A hanging mock-up needs a floor for its battery and trim weights, held by M2.5 screws to seven posts at (±49.5, ±84.5), (84.5, ±49.5) and (-84.5, -49.5) mm from the hanging axis. The battery, 88 x 96 x 18 mm, is centred at (0, 75), slides out toward +y and is held by two 20 mm straps at x = ±18. Weights of 25.4 mm diameter, each held by an M4 screw from below, must slide from y = 20 to 106 at x = ±67, and from x = -5 to 66 at y = -22. Five 12 mm feet sit below on a 124 mm radius. The whole floor weighs about 0.8 kg and must take five times that; the craft is heavy toward -y. One is made yearly, for indoor use.

Everything here is a flat pattern of holes and slots, so the piece is laser cut from 4 mm plywood. At 270 mm diameter the rim lies 5 mm outside the feet.

The weights slide in three slots 4.5 mm wide, the clearance size for M4. Two run along y beside the battery and one runs along x, so the craft can be trimmed in both directions without taking a weight off.

Four slots, 24 x 3 mm, let the straps pass around the battery and under the deck. They hug the battery's two ends, at y = 25.5 and 124.5, so the straps pull it down and also hold it lengthwise. The outer pair leaves only about 6 mm of wood at the rim.

A window of 84 x 60 mm at y = -85 removes wood from the heavy side. Its corners have a 10 mm radius, so that cracks do not start in them.

CAD program (build123d, mm):

```python
"""Lower deck."""

from build123d import *

CLEAR = {2.5: 2.9, 3: 3.4, 4: 4.5, 8: 8.4}  # clearance holes
DECK_T = 4
LOWER_DECK_D, LOWER_WINDOW, LOWER_WINDOW_Y, LOWER_WINDOW_R = 270, (84, 60), -85, 10  # the window lightens the heavy side
POST_NEAR, POST_FAR = 49.5, 84.5
TRAY_POSTS = [(side * POST_NEAR, -POST_FAR) for side in (-1, 1)]
BARE_POSTS = [(-POST_NEAR, POST_FAR), (POST_NEAR, POST_FAR), (POST_FAR, POST_NEAR), (POST_FAR, -POST_NEAR), (-POST_FAR, -POST_NEAR)]
POSTS = BARE_POSTS + TRAY_POSTS
BATTERY_W = 96
BATTERY_Y = 75
STRAP_X = 18
STRAP_SLOT = (24, 3)
STRAP_SLOTS = [(sx * STRAP_X, BATTERY_Y + sy * (BATTERY_W + STRAP_SLOT[1]) / 2) for sx in (-1, 1) for sy in (-1, 1)]
WEIGHT_LANE, WEIGHT_Y_ENDS, WEIGHT_CROSS_Y, WEIGHT_X_ENDS = 67, (20, 106), -22, (-5, 66)
CUT = Mode.SUBTRACT

with BuildPart() as deck:
    with BuildSketch():
        Circle(LOWER_DECK_D / 2)
        with Locations(*POSTS):
            Circle(CLEAR[2.5] / 2, mode=CUT)
        with Locations((0, LOWER_WINDOW_Y)):
            RectangleRounded(*LOWER_WINDOW, LOWER_WINDOW_R, mode=CUT)
        with Locations(*STRAP_SLOTS):
            SlotOverall(*STRAP_SLOT, mode=CUT)
        with Locations(*[(side * WEIGHT_LANE, sum(WEIGHT_Y_ENDS) / 2) for side in (-1, 1)]):
            SlotCenterToCenter(WEIGHT_Y_ENDS[1] - WEIGHT_Y_ENDS[0], CLEAR[4], rotation=90, mode=CUT)
        with Locations((sum(WEIGHT_X_ENDS) / 2, WEIGHT_CROSS_Y)):
            SlotCenterToCenter(WEIGHT_X_ENDS[1] - WEIGHT_X_ENDS[0], CLEAR[4], mode=CUT)
    extrude(amount=DECK_T)

result = deck.part
```
